Two upright posts join the base flange of a robot gripper to its palm and guide a sliding housing between them. Each post stands in a 10 mm H7 seat, 2 mm deep, in the flange, and ends in a like seat in the palm; the faces round the seats are 204 mm apart. An M5 screw comes through each seat's floor and reaches up to 10 mm into the post. A plain bronze bush with a bore of 10.04 mm, 15 mm long, slides on the post, covering it from 84 to 124 mm above its lower end. The bush can tilt the post with up to 10 N m, and grip pulls it lengthwise with about 280 N. The hand should be light and works in dry factory air. 120 are needed a year.

The post is a column and a bearing track at once, so I start from ground, hardened shafting. It already has the surface that the bush needs, and only the ends are worked: faced to length and tapped.

- Diameter 9.99 mm fits the seats and leaves 0.05 mm in the bush.
- Length is 204 + 2 × 2 = 208 mm. Both posts must match, because they set the palm parallel to the flange; the end faces are held within 0.03 mm.
- Hollow stock with a 4 mm bore saves 16% of the mass. Bending hardly notices: 10 N m on a section modulus of 95 mm³ gives 105 MPa, even if one side of the bush took it all.
- The bore is also nearly the 4.2 mm tapping size for M5, so little has to be drilled. 12 mm of thread at each end takes the longer screw with 2 mm to spare.

The model, in build123d:

```python
"""Guide post."""

import math
from build123d import *

THREAD_PITCH = {2: 0.4, 2.5: 0.45, 3: 0.5, 4: 0.7, 5: 0.8, 6: 1}
EDGE = 0.3
POST_D = 10
POST_LEN = 208
POST_THREAD = 12
POST_BORE = 4  # hollow shafting
LOW = (Align.CENTER, Align.CENTER, Align.MIN)


def tap_depths(size, thread):
    """Depth of the tap and of the drill, for that length of full thread."""
    return thread, thread + 2 * THREAD_PITCH[size]


def bored(at, way, d, depth, point=False):
    """One hole from a point along a direction; a blind one may end in the drill's point."""
    with Locations(Plane(at, z_dir=way)):
        Cylinder(d / 2, depth, align=LOW, mode=Mode.SUBTRACT)
        if point:
            with Locations((0, 0, depth)):
                Cone(d / 2, 0, d / 2 / math.tan(math.radians(59)), align=LOW, mode=Mode.SUBTRACT)


def tapped(at, way, size, thread):
    bored(at, way, size - THREAD_PITCH[size], tap_depths(size, thread)[1], point=True)
    bored(at, way, size, thread)


def turned(*points):
    """Revolves a half section (radius, z) about z. Three values are a point that an arc passes through."""
    with BuildSketch(Plane.XZ, mode=Mode.PRIVATE) as sketch:
        with BuildLine():
            for before, a, b in zip(points[-1:] + points, points, points[1:] + points[:1]):
                if len(a) == 3:
                    ThreePointArc(before, a[:2], b)
                elif len(b) == 2:
                    Line(a, b)
        make_face()
    revolve(sketch.sketch, Axis.Z)


def sleeve(bore, d, z0, z1, edge=EDGE):
    turned((bore / 2, z0), (d / 2 - edge, z0), (d / 2, z0 + edge), (d / 2, z1 - edge), (d / 2 - edge, z1), (bore / 2, z1))


with BuildPart() as post:
    sleeve(POST_BORE, POST_D - 0.01, 0, POST_LEN)  # ground shaft, g6
    tapped((0, 0, 0), (0, 0, 1), 5, POST_THREAD)
    tapped((0, 0, POST_LEN), (0, 0, -1), 5, POST_THREAD)

result = post.part
```
